- Job: hold a stop rod on a fixed round neck, so that a turning arm is halted at a chosen bearing. Two of these pieces surround the neck at each stop.
- Neck: 120 mm across, with a groove 117 mm across and 25.4 mm wide. Flanges at both ends stay in place during fitting.
- The groove's floor has twelve holes, 9 mm across and 6.5 mm deep, every 30 degrees.
- Rod: 20 mm bright bar, plated, radial, in the groove's mid-plane and in line with one of those holes. Its inner end stands 62 mm from the neck's axis.
- Load: 350 N m about the neck, as 1,560 N sideways on the rod at 225 mm radius, from either side.
- Room: 17 mm above and below the mid-plane; 205 mm radius.
- Indoors, moved now and then by the user.
- 240 a year, four per machine.

The flanges rule out a closed ring, so the collar is two identical halves. Each has one plain ear and one tapped M8 ear, and a 2 mm gap between the halves lets them clamp. Friction alone should not hold 350 N m, so an M12 thread takes a dog-point screw that enters a groove hole. The dog then carries 350 / 0.0585 = 6.0 kN.

The profile is laser-cut from 25 mm S355 plate, which fills the groove with 0.4 mm of play. The seat has just 0.05 mm of play round the groove's floor, finer than a laser holds in such plate, so it is cut 1 mm small in radius and bored to 117.1 mm with two halves screwed together over 2 mm shims. Otherwise only the holes need machining, unless the plate runs thick. The rod's socket is reamed to 20.1 mm for plated bar, and an M6 set screw holds the rod. The boss is 48 mm wide, which leaves 14 mm of wall on both sides, where the rod pushes. Above and below only 2.4 mm remains, and these two webs tie the walls together. In its 38 mm of socket the rod pries at the mouth with 1,560 x 156.7 / 25.3 = 9.7 kN, which brings about 150 MPa of tension and bending to the webs' 203 mm². The M8 screws, at 17 kN each, add up to 120 MPa. S355 of this thickness yields at 345 MPa, so the webs hold, but they must not get thinner. The halves are zinc-plated.

CAD program (FreeCAD, mm):

```python
"""Stop collar. One half: a plain ear, a tapped ear, a socket with a set screw for the rod, and a thread for the index screw.

z is the neck's axis, and z = 0 the collar's underside, 12.5 mm below its mid-plane.
"""

import math
import FreeCAD as App
import Part
from FreeCAD import Vector

CLEAR = {4: 4.5, 5: 5.5, 6: 6.6, 8: 9, 10: 11, 12: 13.5, 16: 17.5, 20: 21}
COLLAR_D, COLLAR_T, COLLAR_GAP, COLLAR_EAR, COLLAR_EAR_T, COLLAR_BOLT, COLLAR_BOSS, COLLAR_BOSS_W = 144, 25, 2, 95, 12, 82, 100, 48
COLLAR_SEAT = 117
INDEX_TURN = 150
STOP_SOCKET_D = 20.1
STOP_SCREW_AT = 85
RIGHT = Vector(1, 0, 0)
AWAY = Vector(0, 1, 0)


def sin(degrees):
    return math.sin(math.radians(degrees))


def cos(degrees):
    return math.cos(math.radians(degrees))


def polar(radius, degrees):
    return radius * cos(degrees), radius * sin(degrees)


def radial(radius, degrees, z):
    """A point on a cylinder about z, and the way outward."""
    return Vector(*polar(radius, degrees), z), Vector(*polar(1, degrees), 0)


def drill(point, way, diameter, depth):
    """A hole's cylinder, which goes in from point against way."""
    return Part.makeCylinder(diameter / 2, depth, point, -way)


ear = COLLAR_GAP / 2 + COLLAR_EAR_T
disc = Part.makeCylinder(COLLAR_D / 2, COLLAR_T)
ears = Part.makeBox(2 * COLLAR_EAR, 2 * ear, COLLAR_T, Vector(-COLLAR_EAR, -ear, 0))
boss = Part.makeBox(COLLAR_BOSS_W, COLLAR_BOSS, COLLAR_T, Vector(-COLLAR_BOSS_W / 2, 0, 0))
seat = Part.makeCylinder(COLLAR_SEAT / 2 + 0.05, COLLAR_T)
other_half = Part.makeBox(2 * COLLAR_D, COLLAR_D + COLLAR_GAP / 2, COLLAR_T, Vector(-COLLAR_D, -COLLAR_D, 0))

collar = disc.multiFuse([ears, boss]).removeSplitter()
collar = collar.cut(seat).cut(other_half)

holes = [
    drill(Vector(COLLAR_BOLT, ear, COLLAR_T / 2), AWAY, CLEAR[8], ear),
    drill(Vector(-COLLAR_BOLT, ear, COLLAR_T / 2), AWAY, 8, ear),
    drill(Vector(0, COLLAR_BOSS, COLLAR_T / 2), AWAY, STOP_SOCKET_D, COLLAR_BOSS - COLLAR_SEAT / 4),
    drill(Vector(COLLAR_BOSS_W / 2, STOP_SCREW_AT, COLLAR_T / 2), RIGHT, 6, COLLAR_BOSS_W / 2),
    drill(*radial(COLLAR_D / 2, INDEX_TURN, COLLAR_T / 2), 12, COLLAR_D / 4),
]
for hole in holes:
    collar = collar.cut(hole)

result = collar.removeSplitter()
Part.show(result)
```
